The front end of a lifting boom has four pivots of one size. They carry an actuator's eye, another actuator's foot, a rocker and the tilting head. One removable pin is to serve all four, 480 a year.

From the outer face of the first side plate:

- Two plates, each 6 mm thick and 80 mm apart inside, have reamed 20 mm holes. The second plate's outer face is at 92 mm.
- Between the plates sits either a 29 mm wide eye or a 79 mm long hub on two 20 mm bushes, each about 21 mm long at the hub's ends. Beside the eye, fixed bosses with the same 20 mm bore fill the room up to the plates, with 0.5 mm of play a side.
- Worst load: about 20 kN across the pin, shared by both plates.
- The parts turn slowly, through 160° at most.
- The pin goes in from one side and must not work its way out. A 30 mm washer and an M10 screw are available at the far end.
- Rain, grit, no regular greasing.

The long hub is the harder case. Each bush passes 10 kN to the pin about 14 mm from the middle of the plate, so the bending moment is 143 N m. Where the pin is weakened by the tapped hole in its end, that gives 194 MPa, and the shear there is only 42 MPa. I use pre-hardened 42CrMo4, which carries this easily and resists wear. It needs no hardening after turning, so the pin stays straight.

The shank is 19.94 mm, which slides into the reamed holes by hand with 0.06 mm of play. A head of 28 mm diameter and 4 mm thickness stops it at the first plate, and the shank ends flush with the second plate at 92 mm. The end is tapped M10, 20 mm deep, so the washer overlaps the plate and locks the pin endwise without a groove or a cross hole in the loaded length.

A 1 mm chamfer leads the pin through the bushes. Zinc plating protects the head and the ends. All four pivots take the same part.

The model, in CadQuery:

```python
"""Nose pin. z = 0 is the outer face of the first plate, under the head; the shank points down and ends at z = -92."""

import math
import cadquery as cq

INNER = 80
NOSE_T = 6
NOSE_OUT = INNER / 2 + NOSE_T
PIN_D = 20
PITCH = {3: 0.5, 4: 0.7, 5: 0.8, 6: 1, 8: 1.25, 10: 1.5, 12: 1.75, 16: 2, 20: 2.5}
PIN_PLAY = 0.06


def tan(a):
    return math.tan(math.radians(a))


NOSE_PIN = 2 * NOSE_OUT


def turned(profile):
    """A body of revolution about z from (radius, z) corners."""
    return cq.Workplane("XZ").polyline(profile).close().revolve(360, (0, 0, 0), (0, 1, 0))


def blind_thread(d, depth):
    """The room of a tapped blind hole from z = 0 down: the thread, three pitches of core hole and the drill's point."""
    pitch = PITCH[d]
    core, floor = round(d - pitch + 0.01, 1) / 2, depth + 3 * pitch
    return turned([(0, 0), (d / 2, 0), (d / 2, -depth), (core, -depth), (core, -floor), (0, -floor - core / tan(59))])


d = PIN_D
length = NOSE_PIN
screw = 10

r, head = (d - PIN_PLAY) / 2, d / 2 + 4
pin = turned([(0, 4), (head - 1, 4), (head, 3), (head, 0), (r, 0), (r, 1 - length), (r - 1, -length), (0, -length)])
room = blind_thread(screw, 2 * screw).rotate((0, 0, 0), (1, 0, 0), 180).translate((0, 0, -length))

result = pin.cut(room)
```
